A finger presses this button to work a small switch below it, and a lamp beside the switch should glow through it. Heights count down from the top of the cap that surrounds it. The cap is 1.6 mm thick with a 15.4 mm hole, and under it is a pocket at least 17.5 mm across. The end of the grip's strap lies in this pocket, under part of the button, with its top 3.55 mm down at rest. The switch's tip lies 10.5 mm down and moves 0.3 mm. A return spring, 5.2 mm outside and 4.3 mm inside, stands round the same axis from 12 mm down, is 10.4 mm long as fitted and pushes up with 2.5 N. The button must stay captive, sit just below the cap's top and not touch the switch at rest. Yearly need: 50,000, for indoor and outdoor use.

The lamp has to show, so I choose a pale, translucent PC and keep the top at 1.4 mm. The button is 15 mm across, 0.2 mm clear of the hole all round, and its top lies 0.2 mm below the cap's.

A flange 17 mm across and 1 mm thick catches under the cap against the spring's 2.5 N. It also hides the gate. The spring bears on the underside of the top, 1.6 mm down, which gives it its fitted length.

A 2.2 mm stem runs down inside the spring and ends 10.1 mm below the cap's top. That leaves 0.4 mm to the switch, so scatter in the pieces can't hold it pressed. With the switch's 0.3 mm the full travel is 0.7 mm. The flange's underside is then 3.3 mm down, 0.25 mm above the strap.

The model, in FreeCAD:

```python
"""Button. Its stem stands clear of the switch by more than the pieces scatter.

Z points up, and the top of the cap round the button is at z = HEIGHT.
"""

import FreeCAD as App
import Part
from FreeCAD import Vector
from math import radians, tan

HEIGHT = 69
DRAFT = 1
FINE_DRAFT = 0.6
CAP_TOP = 1.6
BUTTON_D = 15
BUTTON_TOP, BUTTON_T = HEIGHT - 0.2, 1.4
BUTTON_FLANGE = 17
BUTTON_FLANGE_T = 1
BUTTON_GAP = 0.4
SWITCH_Z = 53.5
SWITCH_H = 5


def lean(height, draft=DRAFT):
    return abs(height) * tan(radians(draft))


def turned(profile):
    """Revolves a profile of (radius, height) about the Z axis."""
    points = [Vector(radius, 0, height) for radius, height in profile]
    face = Part.Face(Part.makePolygon(points + points[:1]))
    return face.revolve(Vector(0, 0, 0), Vector(0, 0, 1), 360)


def posts(places, diameter, root, tip, draft=FINE_DRAFT):
    """Round posts that have the diameter at their tip."""
    return [
        Part.makeCone(diameter / 2 + lean(tip - root, draft), diameter / 2, abs(tip - root), Vector(x, y, root), Vector(0, 0, tip - root))
        for x, y in places
    ]


top, under, r, foot = BUTTON_TOP, HEIGHT - CAP_TOP, BUTTON_D / 2, SWITCH_Z + SWITCH_H + BUTTON_GAP
button = turned([(0, top), (r - 0.4, top), (r, top - 0.4), (r, under), (BUTTON_FLANGE / 2, under), (BUTTON_FLANGE / 2, under - BUTTON_FLANGE_T), (r - 1.2, under - BUTTON_FLANGE_T), (r - 1.3, top - BUTTON_T), (0, top - BUTTON_T)])
button = button.fuse(posts([(0, 0)], 2.2, top - BUTTON_T, foot)).removeSplitter()

result = button
Part.show(result)
```
